- Keeps a drive shaft from sliding through its bearing, and holds the bearing's flange against the outside of a rail.
- Datum: the outer face of a thin washer, 9.5 mm across, that lies against the bearing.
- The shaft is 6.33 mm in diameter with a flat 2.7 mm from its axis, and ends 6.2 mm beyond the datum.
- It turns with the shaft at 12 rpm, in the open where fingers and leads can touch it, so nothing may stick out.
- It carries no torque, only the few newtons of a belt wandering sideways.
- It goes on last and must come off with a hex key from above.
- 500 a year, for dry rooms.

A ring with one set screw on the shaft's flat is enough for a few newtons, and it comes off with a key.

The outside diameter of 12.7 mm follows from the rule that nothing may stick out. A 10-32 set screw 3.2 mm long, resting on the flat, ends 5.9 mm from the axis, inside the ring's 6.35 mm radius. The wall is then 3.2 mm, four turns of thread.

At 7.1 mm long, the ring keeps 1.15 mm of metal on each side of the central screw hole and covers the end of the shaft.

It is turned from 303 stainless steel. The 6.35 mm bore is reamed, the screw hole tapped in a jig, and the outer edges chamfered 0.3 mm for the fingers.

CAD program (CadQuery, mm):

```python
"""Collar."""

import cadquery as cq

SET_D = 4.8
SHAFT_BORE = 6.35
COLLAR_D = 12.7
COLLAR_L = 7.1
EDGE = 0.3  # chamfer on turned pieces

collar = (
    cq.Workplane("XY")
    .circle(COLLAR_D / 2)
    .extrude(COLLAR_L)
    .edges("%CIRCLE")
    .chamfer(EDGE)
    .faces(">Z")
    .workplane()
    .hole(SHAFT_BORE)
)

set_screw_hole = (
    cq.Workplane("YZ", origin=(0, 0, COLLAR_L / 2))
    .circle(SET_D / 2)
    .extrude(COLLAR_D)
)

result = collar.cut(set_screw_hole)
```
